- Carries oil from the bottom of a lubricator's bowl up to a nipple in the body; only about 20 mbar of suction lifts it.
- Nipple: a barb 4.32 across and 7 long, pointing down from a hexagon 10 across. Datum: the hexagon's underside.
- Bowl: flat floor 137 below the datum, 19.4 inside radius there, with a 6 round in the corner. The nipple's axis is 14.6 from the bowl's axis.
- The bowl is turned 35° and pulled down past the tube at every service, so the tube will get knocked.
- Mineral oil, 0–80 °C; the pressure is practically the same inside and out.
- 8,000 a year.

Nothing here needs a shaped part: a straight length of extruded nylon tube, cut square, does the job. Nylon stands the oil, and it bends and springs back when the bowl catches it, where a metal pipe would stay bent.

The bore is 4 mm, so the 4.32 mm barb stretches it by 8%. That grips and seals without a clip, which matters because any air drawn in here would stop the oil. The outside is 6 mm, a standard size with a 1 mm wall.

The length is 134 mm. It leaves 3 mm over the flat floor. The tube's outer edge stands over the corner's round, where the gap shrinks to about 1.3 mm, so oil can still enter all round and the end does not press on the casting.

CAD program (OpenSCAD, mm):

```openscad
// Pickup tube, upright as fitted: z = 0 is its lower end, and its top, at z = 134, meets the hexagon's underside.

$fn = 96;

PICKUP_L = 134;
outer = 6;
inner = 4;
length = PICKUP_L;

eps = 0.01;

difference() {
    cylinder(d = outer, h = length);
    translate([0, 0, -eps])
        cylinder(d = inner, h = length + 2 * eps);
}
```
